We need the top for a vented oil tank on an electric warehouse truck, 120 a year. The tank's wall is a rectangular steel tube, 165.1 x 203.2 mm outside, with 3.2 mm walls and 6.35 mm corner radii. With the tube's centre as datum, x across the 165.1 mm side, a return filter hangs through the top at (25, 15). Its can is 60 mm in diameter, and it is held by two M6 screws, 46 mm either side of its centre along y. A filler cap with an M22 x 1.5 thread goes in at (-10, -62). Both are taken out for service from above, and no oil may seep past the edge.

The filter's screws and the filler cap both need threads in the top, so thread length sets its thickness. In 6.35 mm plate the M22 x 1.5 thread has four turns and the M6 threads six. That saves welded bosses or loose nuts inside the tank, where nobody could reach them.

The plate is laser-cut from S235 with the tube's own outline and corner radius. It lies flush on the tube's end, and a weld all round closes the tank. Since it never comes off, there is no gasket to leak; service goes through the two openings.

The filter's hole is 61 mm, half a millimetre clear of the can all round. The threads are tapped after cutting, and are masked when the tank is powder coated.

The part in build123d (millimetres):

```python
"""Tank lid."""

from build123d import *

T6 = 6.35
TUBE_WALL = 3.175
TANK = (165.1, 203.2, 410)
FILTER_SCREWS = [(0, -46), (0, 46)]
FILTER_AT = (25, 15)
FILLER_AT = (-10, -62)
CUT = Mode.SUBTRACT


def holes(d, spots):
    with Locations(*spots):
        Circle(d / 2, mode=CUT)


def moved(at, points):
    return [(at[0] + x, at[1] + y) for x, y in points]


with BuildPart() as p:
    with BuildSketch():
        RectangleRounded(TANK[0], TANK[1], 2 * TUBE_WALL)
        holes(61, [FILTER_AT])
        holes(6, moved(FILTER_AT, FILTER_SCREWS))
        holes(22, [FILLER_AT])
    extrude(amount=T6)

result = p.part
```
